- Closes the hole where a flat lead leaves a servo's case, and protects the lead there. Datum: the lead's centre, in the wall's outer face.
- Wall: 1.45 mm thick, with a notch 6 mm wide, from 1.7 mm below the lead to 1.9 mm above. The notch is open below until a flat cover closes it.
- Lead: three round cores of 1.3 mm side by side, threaded through before its ends are fitted.
- Inside the wall: 8.6 mm of free width, and a circuit board 3.9 mm above the lead.
- The lead is bent and tugged by hand; dust, vibration and splashed petrol.
- 20,000 a year.

Petrol rules out natural rubber, so this is NBR, compression moulded round a loose blade that leaves the lead's slot.

The waist is 0.4 mm wider and 0.4 mm taller than the notch. It is pushed in from the open side, and the cover squeezes it shut when it closes. Flanges 1.1 mm thick on both sides of the wall overlap the notch by 1.1 mm at its sides and top, and keep the grommet from being pulled through either way. Below they are flat. The inner one sits on the cover; the outer one has nothing under it, as the cover ends flush with the wall's outer face.

A sleeve reaches 4 mm out from the wall, so the lead bends over rubber and not over the notch's edge. The slot is 3.7 x 1.1 mm, 0.2 mm smaller than the lead each way. That grip is friction only; how hard a tug it holds is to be tested.

The model, in build123d:

```python
"""Lead grommet. Sits in the end wall's notch, with a flange on each side of the wall; the origin is on the lead, in the wall's outer face."""

from build123d import *

CASE_L = 59.5
BASE_TOP = 1.6
REBATE_L = 56.6
NOTCH_W, NOTCH_TOP = 6.0, 5.2  # for the lead grommet
SQUEEZE = 0.4  # of the waist, in width and in height, as fitted
LEAD_Z = 3.3
CORE_D = 1.3
SLEEVE_L, SLEEVE_FLANGE, LEAD_GRIP = 4.0, 1.1, 0.2
UP = (Align.CENTER, Align.CENTER, Align.MIN)

wall, low, high = (CASE_L - REBATE_L) / 2, BASE_TOP - LEAD_Z, NOTCH_TOP - LEAD_Z
with BuildPart() as grommet:
    with Locations((wall / 2, 0, low)):
        Box(wall, NOTCH_W + SQUEEZE, high - low + SQUEEZE, align=UP)
    with Locations((-SLEEVE_FLANGE / 2, 0, low), (wall + SLEEVE_FLANGE / 2, 0, low)):
        Box(SLEEVE_FLANGE, NOTCH_W + 2 * SLEEVE_FLANGE, high - low + SLEEVE_FLANGE, align=UP)
    with BuildSketch(Plane.YZ.offset(-SLEEVE_FLANGE)):
        RectangleRounded(NOTCH_W + 0.2, -2 * low - 0.1, 1)
    extrude(amount=SLEEVE_FLANGE - SLEEVE_L, taper=2)
    with BuildSketch(Plane.YZ):
        SlotOverall(3 * CORE_D - LEAD_GRIP, CORE_D - LEAD_GRIP)
    extrude(amount=SLEEVE_L, both=True, mode=Mode.SUBTRACT)

result = grommet.part
```
